When a pneumatic gripper opens, its cross bar rises out of the body and has to be stopped. This part sits on top of the body and takes that blow through a rubber pad.

- Datum: centre of the body's top face, z up. The face is 69.85 mm long in y, with a 32.4 mm slot running along x, which round guideways widen to 43 mm at its middle.
- Two 1/4-20 socket screws, 31.75 mm long, at y ±27.94; threads in the body 16 mm deep.
- Two 3.175 mm dowels stand 3.5 mm proud at (−8.5, −24.5) and (8.5, 24.5).
- The bar's head, 18 mm wide in x and 43 mm long with round ends, rises to z 8.5. The pad above it is 19.5 × 38 × 4 mm.
- Outside x ±14 the bar comes level with the face, and rises up to 1.2 mm more as the pad yields. Between its head and x ±14 it stays 1.5 mm lower.
- Upward force 1.4 kN on every opening, 2.1 kN at pressure peaks of 8.3 bar.
- Oil mist and metal dust; 500 a year.

The bar's shoulders come up beside this block, so it must stay inside x ±14. I make it 25.4 mm wide, which leaves 1.3 mm on each side.

A round-ended pocket, 20 × 44 mm, takes the bar's head with 1 mm to spare along each flank. Its depth is the head's rise plus the pad: 8.48 + 4 = 12.48 mm. With a height of 25.4 mm, 12.9 mm of solid roof remains to carry the 2.1 kN to the two screws. Their heads sink into 7.4 mm counterbores and end 1 mm below the top.

One dowel fits a round hole, the other a short slot pointing at the first. The slot absorbs small errors in their spacing and still fixes the angle.

Rectangular 6061-T6 bar, milled from two sides, suits this shape without tooling. Hard anodising protects it from scuffing. The coat would close the round dowel hole by about 0.03 mm, which is all the play it has, so the dowel hole and the slot are plugged in the bath.

The part in build123d (millimetres):

```python
"""Centre block, with its origin at the brief's datum.

The heights of pivots, pins and cross bar are counted from the body's underside, BODY_H below that datum.
"""

import math
from build123d import *

INCH = 25.4
EDGE = 0.3  # broken edges, and the lead-in of small holes
DRILL_POINT = 140
BODY_D = 2.75 * INCH
BODY_H = 5 * INCH
PIVOT_X, PIVOT_Z = 1.625 * INCH, 3.875 * INCH
GUIDE_Y = 12
BORE = 2.25 * INCH
BLOCK_W, BLOCK_H = 1 * INCH, 1 * INCH
SCREW_Y = 1.1 * INCH
SCREW_CLEAR_D, SCREW_BORE_D, SCREW_BORE_DEPTH = 6.8, 11.1, 7.4
DOWEL_D = 0.125 * INCH
DOWEL_X = 8.5
DOWEL_Y = 24.5
DOWEL_PLAY = 0.03
DOWEL_HOLE_DEPTH = 5
DOWEL_SLOT_L, DOWEL_SLOT_W, DOWEL_SLOT_DEPTH = 1, DOWEL_D + 2 * DOWEL_PLAY, 4
POCKET_W = 20  # takes the cross bar's head when the jaws are open
BUMPER_T = 4
HEEL_PIN_OUT, HEEL_PIN_DOWN = 0.1 * INCH, 0.825 * INCH
LINK_L = 0.95 * INCH
LINK_PIN_D = 0.312 * INCH
BAR_HEAD = 15.5
ROD_D = 15.85
RATED = -4
OPEN = 90
GIVE = 0.24  # play and spring of pins, eyes and bearings along a link, which the toggle takes up at the full grip
WORKING_BAR = 5.5
FINGER_L = 2 * INCH
GRIP_RATED = 3200
EYE_FRICTION, SEAL_DRAG = 0.08, 40  # of the links' greased eyes under load, and of both sliding seals in N
PULL_AREA = math.pi / 4 * (BORE ** 2 - ROD_D ** 2)


def heel_pin(angle):
    """x and z of the right jaw's heel pin."""
    c, s = math.cos(math.radians(angle)), math.sin(math.radians(angle))
    return PIVOT_X + HEEL_PIN_OUT * c - HEEL_PIN_DOWN * s, PIVOT_Z - HEEL_PIN_OUT * s - HEEL_PIN_DOWN * c


def rated_slope():
    """The links' slope, in radians, at which the working pressure gives the rated grip after friction."""
    x, z = heel_pin(RATED)
    leverage = GRIP_RATED * FINGER_L / (PULL_AREA * WORKING_BAR / 10 - SEAL_DRAG)
    thrust_line = math.atan((PIVOT_Z - z - EYE_FRICTION * LINK_PIN_D / 2) / (leverage + x - PIVOT_X))
    return thrust_line - math.asin(EYE_FRICTION * LINK_PIN_D / LINK_L)


BAR_PIN_X = round(heel_pin(RATED)[0] + GIVE - LINK_L * math.cos(rated_slope()), 2)


def link_slope(angle):
    """Degrees by which the links fall from the cross bar to the heels."""
    return math.degrees(math.acos((heel_pin(angle)[0] - BAR_PIN_X) / LINK_L))


def bar_height(angle):
    return heel_pin(angle)[1] + LINK_L * math.sin(math.radians(link_slope(angle)))


POCKET_DEPTH = round(bar_height(OPEN) + BAR_HEAD + BUMPER_T - BODY_H, 2)
SCREWS = [(0, side * SCREW_Y) for side in (-1, 1)]
DOWELS = [(side * DOWEL_X, side * DOWEL_Y) for side in (-1, 1)]
ON = (Align.CENTER, Align.CENTER, Align.MIN)
UNDER = (Align.CENTER, Align.CENTER, Align.MAX)
DOWN = (0, 0, -1)
UP = (0, 0, 1)


def on_face(outward, *points):
    """Places for holes in a face that looks this way."""
    return Locations(*[Plane(point, z_dir=outward).location for point in points])


def point_length(d, point=DRILL_POINT):
    return d / 2 / math.tan(math.radians(point / 2))


def bore(d, depth, lead_in=0.0):
    """A flat-bottomed or through hole at each place."""
    Cylinder(d / 2, depth, align=UNDER, mode=Mode.SUBTRACT)
    if lead_in:
        Cone(d / 2, d / 2 + lead_in, lead_in, align=UNDER, mode=Mode.SUBTRACT)


def drill(d, depth, lead_in=0.0, point=DRILL_POINT):
    """A blind hole that ends in the drill's point."""
    bore(d, depth, lead_in)
    with Locations((0, 0, -depth)):
        Cone(0, d / 2, point_length(d, point), align=UNDER, mode=Mode.SUBTRACT)


with BuildPart() as block:
    Box(BLOCK_W, BODY_D, BLOCK_H, align=ON)
    chamfer(block.edges().filter_by_position(Axis.Z, 1, BLOCK_H), EDGE)
    with BuildSketch():
        SlotCenterToCenter(2 * GUIDE_Y, POCKET_W, rotation=90)
    extrude(amount=POCKET_DEPTH, mode=Mode.SUBTRACT)
    chamfer(block.faces().sort_by(Axis.Z)[0].inner_wires()[0].edges(), EDGE)
    with on_face(UP, *[(x, y, BLOCK_H) for x, y in SCREWS]):
        bore(SCREW_CLEAR_D, BLOCK_H)
        bore(SCREW_BORE_D, SCREW_BORE_DEPTH)
    # one round dowel hole, and one slot that points at it
    with on_face(DOWN, (*DOWELS[0], 0)):
        drill(DOWEL_D + DOWEL_PLAY, DOWEL_HOLE_DEPTH, EDGE)
    with BuildSketch():
        with Locations(DOWELS[1]):
            SlotCenterToCenter(DOWEL_SLOT_L, DOWEL_SLOT_W, rotation=math.degrees(math.atan2(DOWEL_Y, DOWEL_X)))
    extrude(amount=DOWEL_SLOT_DEPTH, mode=Mode.SUBTRACT)

result = block.part
```
